- Job: takes the waist motor's torque to the large gear that turns a robot's waist reducer.
- Datum: the motor's mounting face, with distances measured along its shaft.
- Motor shaft: Ø35 k6, 79 mm long, with a 10 x 8 key from 19 to 75 mm.
- Mating gear: spur, module 3, 97 teeth, 20° pressure angle, hardened. Its face runs from 53 to 79 mm, and its axis is 180 mm from the motor's.
- Room: a Ø82 hole round the shaft. The motor's pilot stands 3 mm proud of the datum.
- Load: 35 N m continuous, 110 N m peak, both ways, at up to 3,000 rpm.
- Grease lubrication. No force may go through the motor's bearings at fitting.
- 300 a year.

The centre distance fixes the tooth count: 2 × 180 / 3 − 97 = 23. The pitch diameter is 69 mm, so the peak tooth force is 110 / 0.0345 = 3,190 N. Over a 26 mm face the nominal flank pressure is about 475 × √(3,190 / (26 × 69) × 1.24) = 700 MPa. That calls for a hard surface, so the gear is 16MnCr5: turned, hobbed and carburised, with the bore ground after hardening to run true.

The teeth are 27 mm wide and cover the mating face. Their tips are turned to Ø75, which passes the Ø82 hole. A Ø52 hub runs back to 10 mm from the motor face, so it covers the whole key and clears the pilot.

The bore is 34.98 mm. The pinion is heated and slid on, so nothing is hammered against the motor. The keyway's corners leave 9 mm of metal under the tooth roots and 4.6 mm in the hub.

The model, in build123d:

```python
"""Waist pinion. The motor's mounting face is z = 0, and its shaft runs toward -z."""

import math
from collections import namedtuple
from build123d import *

Turned = namedtuple("Turned", "start outside inside", defaults=((),))
Teeth = namedtuple("Teeth", "module count start end")
Gear = namedtuple("Gear", "blank teeth keyway")  # keyway: width, and its floor from the axis


def polar(radius, degrees):
    return radius * math.cos(math.radians(degrees)), radius * math.sin(math.radians(degrees))


def top(z, x=0, y=0, turn=0):
    return Plane((x, y, z), (*polar(1, turn), 0), (0, 0, 1))


PRESS = 0.03
RING_FIT = 0.01
SHRINK = PRESS - RING_FIT  # off a bore that goes on a k6 motor shaft
EDGE = 0.5
WAIST_PINION = Gear(Turned(-79, [(75, -52), (52, -10)], [(35 - SHRINK, -10)]), Teeth(3, 23, -79, -52), (10, 20.8))
BACKLASH = 0.08  # on each gear, with room for the quench


def outline(corners):
    """A face through corners (x, y), or (x, y, radius) where the corner is rounded."""
    points, ends = [Vector(*corner[:2]) for corner in corners], []
    with BuildSketch(mode=Mode.PRIVATE) as sketch:
        with BuildLine():
            for k, (corner, point) in enumerate(zip(corners, points)):
                if len(corner) == 2:
                    ends.append((point, point))
                    continue
                a, b = ((points[i % len(points)] - point).normalized() for i in (k - 1, k + 1))
                half = math.radians(a.get_angle(b)) / 2
                reach, crown = corner[2] / math.tan(half), corner[2] / math.sin(half) - corner[2]
                ends.append((point + a * reach, point + b * reach))
                ThreePointArc(ends[-1][0], point + (a + b).normalized() * crown, ends[-1][1])
            for (_, start), (end, _) in zip(ends, ends[1:] + ends[:1]):
                Line(start, end)
        make_face()
    return sketch.face()


def stepped(start, steps):
    points = []
    for d, end in steps:
        points += [(d / 2, start), (d / 2, end)]
        start = end
    return points


def section(blank, edge=EDGE):
    """The half section of a turned piece, anticlockwise, with its outer corners broken."""
    end = blank.outside[-1][1]
    corners, points = stepped(blank.start, blank.outside) + stepped(blank.start, blank.inside or [(0, end)])[::-1], []
    for k, corner in enumerate(corners):
        here = Vector(corner)
        a, b = Vector(corners[k - 1]) - here, Vector(corners[(k + 1) % len(corners)]) - here
        broken = edge and corner[0] > 0 and b.cross(a).Z > 0 and min(a.length, b.length) > 2 * EDGE
        points += [tuple(here + way.normalized() * edge)[:2] for way in (a, b)] if broken else [corner]
    return points


def flank(module, count, radius):
    """Half the angle of an involute tooth at that radius, in degrees."""
    base, involute = module * count / 2 * math.cos(math.radians(20)), lambda a: math.tan(a) - a
    return math.degrees((math.pi * module / 2 - BACKLASH) / (module * count) + involute(math.radians(20)) - involute(math.acos(min(base / radius, 1))))


def toothed(teeth):
    """The section of a spur gear, with a tooth on +x."""
    m, count = teeth.module, teeth.count
    root, tip = m * (count / 2 - 1.25), m * (count / 2 + 1.1)
    foot = max(root, m * count / 2 * math.cos(math.radians(20)))
    rim = []
    for turn in (360 * k / count for k in range(count)):
        rising, falling = ([polar(r, turn + side * flank(m, count, r)) for r in (root, foot, (foot + tip) / 2, tip)] for side in (-1, 1))
        rim += [Edge.make_three_point_arc(*rising[1:]), Edge.make_line(rising[3], falling[3]), Edge.make_three_point_arc(*falling[1:]),
                Edge.make_line(falling[0], polar(root, turn + 360 / count - flank(m, count, root)))]
        if foot > root:
            rim += [Edge.make_line(*rising[:2]), Edge.make_line(*falling[:2])]
    return Face(Wire(rim))


def cut_keyway(keyway, start, end):
    with Locations((0, 0, start)):
        Box(keyway[1], keyway[0], end - start, align=(Align.MIN, Align.CENTER, Align.MIN), mode=Mode.SUBTRACT)


gear = WAIST_PINION

start, end = gear.blank.start, gear.blank.outside[-1][1]
with BuildPart() as wheel:
    revolve(Plane.XZ * outline(section(gear.blank)), Axis.Z)
    extrude(top(start - 1) * toothed(gear.teeth), end - start + 2, dir=(0, 0, 1), mode=Mode.INTERSECT)
    if gear.keyway:
        cut_keyway(gear.keyway, start, end)

result = wheel.part
```
